A 35 mm shaft turns in two ball bearings whose outer rings are held 30 mm apart, face to face, by a fixed sleeve with a 50 mm bore. The shaft is tight in the upper inner ring and slides in the lower one, which a wave washer pushes upward with 120 N to take out the play. Design the piece between the inner rings: when the shaft is pressed in from above, with up to 2 kN, it must pass that force to the lower inner ring, which is supported from below, so that none crosses the balls; yearly need 500, in a dry housing.

The piece has two duties that pull against each other. During pressing it must be a solid prop between the inner rings; afterwards it mustn't stop the washer from closing the bearings' play. So it is 29.95 mm long, 0.05 mm less than the gap between the outer rings. The upper ring moves by no more than that before it is backed.

As drawn, the piece can fail its second duty. A 6907 of normal clearance has about 0.07 to 0.13 mm of end play before fitting, and the inner rings must close by half of each bearing's, so by as much in all. Tight seats take up a part of it, but in a loose pair the spacer goes solid with up to 0.08 mm of play left. No other length helps: a spacer that goes solid before the balls are loaded leaves play, and a shorter one lets the press force cross them. So no piece between the inner rings meets the whole brief, and the choice lies with the lead engineer. The spacer can stay, with up to 0.08 mm of play in a loose pair. Or, which is better, it is left out and the order of fitting changed. The upper bearing then goes into the housing alone, and a tube of the spacer's bore and outside props its inner ring from below while the shaft is pressed in. The tube is at least 85 mm long, since the shaft and the thinner one inside it reach 81 mm below that ring. The fixed sleeve, the lower bearing and the plate under it follow from below, the bearing pressed in by its outer ring. That way no press force crosses the balls, and nothing stops the washer. The model below is the spacer, which shouldn't be made before that choice.

The bore is 35.1 mm and slips over the shaft. The outside is 41 mm, which stays 4.5 mm clear of the fixed sleeve. With 0.5 mm chamfers the end faces keep 233 mm², so 2 kN gives 9 MPa.

It is turned from 6061-T6 aluminium tube. Both ends are faced square, since a tilted face would cock the rings.

The part in build123d (millimetres):

```python
"""Swing inner spacer."""

import math
from collections import namedtuple
from build123d import *

Round = namedtuple("Round", "outside inside grooves threads", defaults=((), (), ()))  # steps of (diameter, from z, to z)


def tan(angle):
    return math.tan(math.radians(angle))


PLATE_Z = 52  # the lower bearing's underside
J1_BEARING, J1_BEARING_Z = (35, 55, 10), (PLATE_Z, 92)  # 6907
J1_GAP, PRELOAD_GAP = J1_BEARING_Z[1] - PLATE_Z - J1_BEARING[2], 0.05
J1_INNER_SPACER = Round([(41, 0, J1_GAP - PRELOAD_GAP)], [(35.1, 0, J1_GAP - PRELOAD_GAP)])
FLAT_DEPTH = 0.5


def block(x0, x1, y0, y1, z0, z1, mode=Mode.ADD):
    with Locations((x0, y0, z0)):
        Box(x1 - x0, y1 - y0, z1 - z0, align=Align.MIN, mode=mode)


def drill(holes):
    """Drilled holes with their points, threads and countersinks."""
    kinds = {}
    for hole in holes:
        kinds.setdefault(hole[2:], []).append(Plane(hole.at, z_dir=hole.along))
    for (d, depth, size, thread, sink, _, flat), planes in kinds.items():
        r, mouth = d / 2, (size or d) / 2
        points = [(0, 0), (sink / 2, 0), (mouth, sink / 2 - mouth)] if sink else [(0, 0), (mouth, 0)]
        points += [(mouth, thread), (r, thread)] if size else []
        with BuildPart(mode=Mode.PRIVATE) as tool:
            revolve(outline([*points, (r, depth), (0, depth + (0 if flat else r / tan(59)))], Plane.XZ), Axis.Z)
        with Locations(*planes):
            add(tool.part, mode=Mode.SUBTRACT)


def outline(points, plane=Plane.XY):
    with BuildSketch(plane) as shape:
        with BuildLine():
            Polyline(*points, close=True)
        make_face()
    return shape.sketch


def contour(steps, outward):
    """Radius and height along turned steps, with a lead-in chamfer on each standing edge."""
    ends = [d if isinstance(d, tuple) else (d, d) for d, _, _ in steps]
    points = []
    for k, ((d0, d1), (_, z0, z1)) in enumerate(zip(ends, steps)):
        before, after = ends[k - 1][1] if k else None, ends[k + 1][0] if k + 1 < len(steps) else None
        edge = 0.5 if min(d0, d1) > 14 and z1 - z0 > 3 else 0.3
        stands = [d0 == d1 and d0 > 3 and (other is None or (d0 - other) * outward > 2.5 * edge) for other in (before, after)]
        points += [(d0 / 2 - outward * edge, z0), (d0 / 2, z0 + edge)] if stands[0] else [(d0 / 2, z0)]
        points += [(d1 / 2, z1 - edge), (d1 / 2 - outward * edge, z1)] if stands[1] else [(d1 / 2, z1)]
    return [p for k, p in enumerate(points) if not k or p != points[k - 1]]


def lathe(shape):
    """Revolves a turned piece, and cuts its bore and grooves."""
    skin = contour(shape.outside, 1)
    revolve(outline([(0, skin[0][1]), *skin, (0, skin[-1][1])], Plane.XZ), Axis.Z)
    runs = [[]]
    for step in shape.inside:
        runs[-1].append(step) if step[0] else runs.append([])
    for run in filter(None, runs):
        bore = bore_contour(shape, run)
        revolve(outline([(0, bore[0][1]), *bore, (0, bore[-1][1])], Plane.XZ), Axis.Z, mode=Mode.SUBTRACT)
    for d, z0, z1 in shape.grooves:
        top = max(r for r, z in skin if z0 - 1 <= z <= z1 + 1) if any(z0 - 1 <= z <= z1 + 1 for _, z in skin) else max(skin)[0]
        revolve(outline([(d / 2, z0), (top + 1, z0), (top + 1, z1), (d / 2, z1)], Plane.XZ), Axis.Z, mode=Mode.SUBTRACT)


def bore_contour(shape, steps):
    """A blind bore has no chamfer at its floor."""
    points = contour(steps, -1)
    if steps[0][1] > shape.outside[0][1] and steps[0][0] > 3:
        points[:2] = [(steps[0][0] / 2, steps[0][1])]
    if steps[-1][2] < shape.outside[-1][2] and steps[-1][0] > 3:
        points[-2:] = [(steps[-1][0] / 2, steps[-1][2])]
    return points


shape = J1_INNER_SPACER
holes = ()
flats = ()

with BuildPart() as piece:
    lathe(shape)
    for z0, z1 in flats:
        block(shape.outside[0][0] / 2 - FLAT_DEPTH, 9, -9, 9, z0, z1, Mode.SUBTRACT)
    drill(holes)

result = piece.part
```
